- A swinging gripper sets a turned part down here, and a second gripper lifts it off again from above.
- Parts are round, 55 across and up to 70 long, up to 2 kg, and wet with coolant.
- Datum: top of the aluminium shelf that it stands on. The longest part arrives on an arc and stops with its lower end 26 above the shelf; then the gripper lets go.
- A photoelectric sensor on the shelf looks across at the part. Its lens is 12 in diameter, centred 34 up.
- The shelf ends 45 in front of the part's axis and 65 to its right, and can be tapped.
- The fitter must be able to line the seat up with the gripper. 60 machines a year.

The part comes in partly sideways, so nothing may stand higher than its lower end. The seat's top is at 25, which leaves 1 mm. The longest part then drops 4 mm into a nest only 3 deep. A deeper nest would have to go down into the block, and the part would drop further by as much.

A shorter part is held with its lower end higher, and drops further by what it lacks in length: one of 50 falls 24 mm, which so shallow a nest can't be trusted to catch. For such work I set the seat and the sensor both on packers as thick as the part is short of 70, with longer screws. On packers of 20, a part of 50 drops 4 mm again. The fitter lines the nest up anew at each change.

The nest is 56 across, half a millimetre free all round, with a 1 mm chamfer to lead the part in. The sensor's lens begins at 28, so it looks over the rim.

On a plain flat floor coolant and chips would gather, and a part set down on chips stands crooked. So the floor has a recess 44 across and 2 deep in its middle, and a slot 12 wide at the same depth from there out through the front, away from the sensor. The part stands on the ring that is left, 6 wide. A chip on that ring can still tilt a part, so ring, recess and slot are wiped clean each shift, with the machine stopped.

I mill the seat from a 76 x 76 x 25 block of 6061, nest upward, and anodise it. It keeps 7 mm inside the shelf's front edge.

Two M5 screws at opposite corners hold it, their heads sunk 13 deep beside the nest, where a wet part can't catch them. Their 5.5 mm holes leave a quarter of a millimetre each way, enough to set the nest true under the gripper before tightening.

The part in build123d (millimetres):

```python
"""Part seat. A shallow nest; it is set true under the swinging gripper in the play of its screws."""

from build123d import *

UP, DOWN = Vector(0, 0, 1), Vector(0, 0, -1)
ON_BASE = (Align.CENTER, Align.CENTER, Align.MIN)


def both(size, middle=0):
    return [middle - size, middle + size]


def shifted(points, by):
    return [p + by for p in points]


CLEAR = {3: 3.4, 4: 4.5, 5: 5.5, 6: 6.6, 8: 9, 10: 11}  # ISO 273, medium
COUNTERBORE = {3: 6, 4: 8, 5: 9.5, 6: 11, 8: 15}
BLANK_D = 55
NEST_D = BLANK_D + 1
NEST_CHAMFER = 1
NEST_SUMP_D, NEST_SUMP = 44, 2  # a recess in the floor keeps coolant and chips from under the part's rim
NEST_DRAIN_W = 12  # a slot from the recess out through the front
PART_SEAT, PART_SEAT_DEPTH, PART_SEAT_SCREWS, PART_SEAT_GRIP = (76, 76, 25), 3, [Vector(-28, -28, 0), Vector(28, 28, 0)], 12


def holes(points, way, d, depth):
    """Plain holes that start at the points and run along way."""
    with Locations(*[Plane(p, z_dir=way).location for p in points]):
        Cylinder(d / 2, depth, align=ON_BASE, mode=Mode.SUBTRACT)


def counterbores(points, way, thread, seat, depth):
    """Clearance holes from the clamped face along way, opened for a cap screw's head beyond the seat."""
    holes(points, way, CLEAR[thread], depth)
    holes(shifted(points, way * seat), way, COUNTERBORE[thread], depth - seat)


def outline(plane, corners, radius=0):
    with BuildSketch(plane) as shape:
        Polygon(*(corners if sum(a[0] * b[1] - a[1] * b[0] for a, b in zip(corners, [*corners[1:], corners[0]])) > 0 else corners[::-1]), align=None)
        if radius:
            fillet(shape.vertices(), radius)
    return shape.sketch


def rectangle(plane, us, vs, radius=0):
    return outline(plane, [(us[0], vs[0]), (us[1], vs[0]), (us[1], vs[1]), (us[0], vs[1])], radius)


width, length, height = PART_SEAT
with BuildPart() as seat:
    extrude(rectangle(Plane.XY, both(width / 2), both(length / 2), 4), height)
    holes([UP * height], DOWN, NEST_D, PART_SEAT_DEPTH)
    chamfer(seat.edges().filter_by(GeomType.CIRCLE).group_by(Axis.Z)[-1].sort_by(SortBy.RADIUS)[-1], NEST_CHAMFER)
    holes([UP * (height - PART_SEAT_DEPTH)], DOWN, NEST_SUMP_D, NEST_SUMP)
    extrude(rectangle(Plane.XY.offset(height - PART_SEAT_DEPTH - NEST_SUMP), both(NEST_DRAIN_W / 2), (-length / 2, 0)), PART_SEAT_DEPTH + NEST_SUMP, mode=Mode.SUBTRACT)
    counterbores(PART_SEAT_SCREWS, UP, 5, PART_SEAT_GRIP, height)

result = seat.part
```
